In the gear train of a walking toy, this wheel passes the motor's torque on to a 2 mm steel shaft, but must let go when a child holds the toy's wheels. A 10-tooth pinion (module 0.5, 20°, profile shift +0.3) drives it from 11.5 mm away and should be geared down 3.6 times. On the shaft sits a fixed acetal disc with six radial V grooves, 45° flanks and 0.8 mm deep, from 2.1 mm radius out to its rim at 4.2 mm. Taking that disc's face as zero, the pinion's teeth reach 3 mm to either side. A coil spring, 4.1 mm inside, turns with the shaft and pushes the wheel against the disc with 4.5 N, rising by 1.3 N per mm. Normal running takes up to 17 mN m; release should come between 20 and 30. Greased, indoors, 150,000 a year.

The ratio gives 36 teeth, and a shift of -0.3 keeps the 11.5 mm centre distance. Acetal suits teeth that run greased and ridges that slide, and moulding forms both at once.

The wheel turns loosely on the shaft in a 2.15 mm bore. Six ridges, 0.7 mm high with 45° flanks, sit in the disc's grooves between 2.2 and 4.2 mm radius. To ride out they push the spring back 0.7 mm, to 5.4 N. At a mean radius of 3.2 mm that is 17 mN m without friction; friction of 0.12 to 0.22 on the flanks raises it to 22 to 27. The spring's end rubs on the wheel at 2.3 mm radius, which adds 1.5 to 2.8, and the loaded teeth and bore drag as the wheel backs off. Together they bring release to as much as 27 mN m at 0.12 and 40 at 0.22. Well greased, that lies above running torque and inside the limit, but friction above about 0.15 can take it past 30, so friction needs testing with the chosen grease.

The teeth are 2.5 mm wide, so 2.3 mm stays in mesh when the wheel backs off. A 3.9 mm pilot centres the spring.

The part in CadQuery (millimetres):

```python
"""Clutch wheel. The spring bears on it at z = 0, and the disc's face lies at z = 2.5."""

import math
import cadquery as cq

DRAFT = 0.6
MODULE = 0.5
SHIFT = 0.3
BACKLASH = 0.05
SHAFT_D = 2
CLUTCH = 36
FACE_W = 2.5
DOG_R = 4.2
DOG_H = 0.7
DOGS = 6
CLUTCH_SPRING_D = 5.2


def pin(root, tip, d, draft=DRAFT):
    """A round post, d across at its tip and wider toward its root."""
    run = cq.Vector(*tip) - cq.Vector(*root)
    root_r = d / 2 + run.Length * math.tan(math.radians(draft))
    return cq.Workplane(obj=cq.Solid.makeCone(root_r, d / 2, run.Length, cq.Vector(*root), run))


def toothed(count, shift):
    """An involute outline, 20 degrees, with a tooth on +x."""
    angle = math.radians(20)
    pitch = MODULE * count / 2
    base, tip, root = pitch * math.cos(angle), pitch + MODULE * (0.9 + shift), pitch - MODULE * (1.25 - shift)
    width = MODULE * (math.pi / 2 + 2 * shift * math.tan(angle)) - BACKLASH
    start = max(base, root)
    middle = 0.6 * start + 0.4 * tip

    def involute(a):
        return math.tan(a) - a

    def at(r, side, tooth):
        half = width / (2 * pitch) + involute(angle) - involute(math.acos(min(base / r, 1)))
        turn = 2 * math.pi * tooth / count + side * half
        return r * math.cos(turn), r * math.sin(turn)

    wheel = cq.Workplane("XY").moveTo(*at(root, -1, 0))
    for k in range(count):
        if root < base:
            wheel = wheel.lineTo(*at(start, -1, k))
        wheel = (
            wheel.threePointArc(at(middle, -1, k), at(tip, -1, k))
            .lineTo(*at(tip, 1, k))
            .threePointArc(at(middle, 1, k), at(start, 1, k))
        )
        if root < base:
            wheel = wheel.lineTo(*at(root, 1, k))
        wheel = wheel.lineTo(*at(root, -1, k + 1))
    return wheel.close()


def bore(z0, z1, d):
    """A bore with a lead-in at each end."""
    r = d / 2
    return (
        cq.Workplane("XZ")
        .polyline([(0, z0 - 0.1), (r + 0.35, z0 - 0.1), (r, z0 + 0.3), (r, z1 - 0.3), (r + 0.35, z1 + 0.1), (0, z1 + 0.1)])
        .close()
        .revolve(360, (0, 0), (0, 1))
    )


def dogs(z):
    """Six ridges with 45 degree flanks, which ride out of their grooves at up to 27 mN m greased and 40 dry."""
    ridge = (
        cq.Workplane("YZ", origin=(2.2, 0, 0))
        .polyline([(-DOG_H - 0.3, z - 0.1), (DOG_H + 0.3, z - 0.1), (0.2, z + DOG_H), (-0.2, z + DOG_H)])
        .close()
        .extrude(DOG_R - 2.2)
    )
    return [ridge.rotate((0, 0, 0), (0, 0, 1), 360 * k / DOGS) for k in range(DOGS)]


gear = toothed(CLUTCH, -SHIFT).extrude(FACE_W)
gear = gear.union(pin((0, 0, 0), (0, 0, -2), CLUTCH_SPRING_D - 1.3))
for dog in dogs(FACE_W):
    gear = gear.union(dog)
gear = gear.cut(bore(-2, FACE_W, SHAFT_D + 0.15))

result = gear
```
